A robot charges by backing on to a dock, whose sprung contacts press on two metal studs in its rear panel. Design the stud.

- Current: 3 A at 14.6 V, several dockings a day for years.
- Panel: plastic. Each stud sits in a round well of 7.6 mm diameter, with a floor 2 mm thick and a hole of 4.2 mm. The floor lies about 1.2 mm behind the panel's skin.
- The stud must stand at least 1 mm proud of the skin.
- Behind the panel: a lead with a ring terminal, and about 15 mm of free depth.
- The surface is wiped with disinfectant and must not tarnish.
- Quantity: 4,000 a year, two per robot.

A turned brass stud with a thread can do the whole job: head outside, two M4 nuts and the ring terminal inside. The first nut clamps the stud to the panel, and the second clamps the terminal against the first. So the terminal is held between metal faces, and stays tight when the plastic creeps. C360 cuts fast from bar, and nickel plating keeps the face from tarnishing.

The head is 7 mm across, which leaves 0.3 mm round it in the well, and 3 mm high, so it stands about 1.8 mm proud. Its rim is chamfered by 0.5 mm, so that the dock's contact slides on without catching.

The shank is 11 mm long. The panel takes 2 mm and the two nuts 6.4 mm, which leaves 2.6 mm for the terminal and a start for the nuts. An undercut 3 mm across and 1.5 mm long lets the thread run out under the head, inside the panel's thickness. It is the thinnest section that carries current: 3 A through 7 mm² is 0.4 A/mm², so it stays cold.

The end of the shank has a screwdriver slot, 1 mm wide and 1.2 mm deep, which holds the stud while the nuts are tightened. Without it, the round head would turn in the round well along with the nut, and pliers would scar the nickel. With a terminal 0.8 mm thick, the nuts end 1.8 mm short of the tip, 0.6 mm clear of the slot.

The part in CadQuery (millimetres):

```python
"""Dock contact."""

import cadquery as cq


def turned(*profile):
    """A solid of revolution about z from (diameter, z) along its outline."""
    return (
        cq.Workplane("XZ")
        .polyline([(d / 2, z) for d, z in profile])
        .close()
        .revolve(360, (0, 0), (0, 1))
    )


CONTACT_HEAD, CONTACT_HIGH, CONTACT_LONG, CONTACT_NECK = 7, 3, 11, 1.5
SLOT_WIDE, SLOT_DEEP = 1, 1.2

contact = (
    turned(
        (0, CONTACT_HIGH),
        (CONTACT_HEAD, CONTACT_HIGH),
        (CONTACT_HEAD, 0),
        (3, 0),
        (3, -CONTACT_NECK),
        (4, -CONTACT_NECK),
        (4, -CONTACT_LONG),
        (0, -CONTACT_LONG),
    )
    .faces("<Z or >Z")
    .edges()
    .chamfer(0.5)
)

# A screwdriver in this slot holds the stud while its nuts are tightened
slot = cq.Workplane("XY", origin=(0, 0, -CONTACT_LONG)).box(CONTACT_HEAD, SLOT_WIDE, 2 * SLOT_DEEP)

result = contact.cut(slot)
```
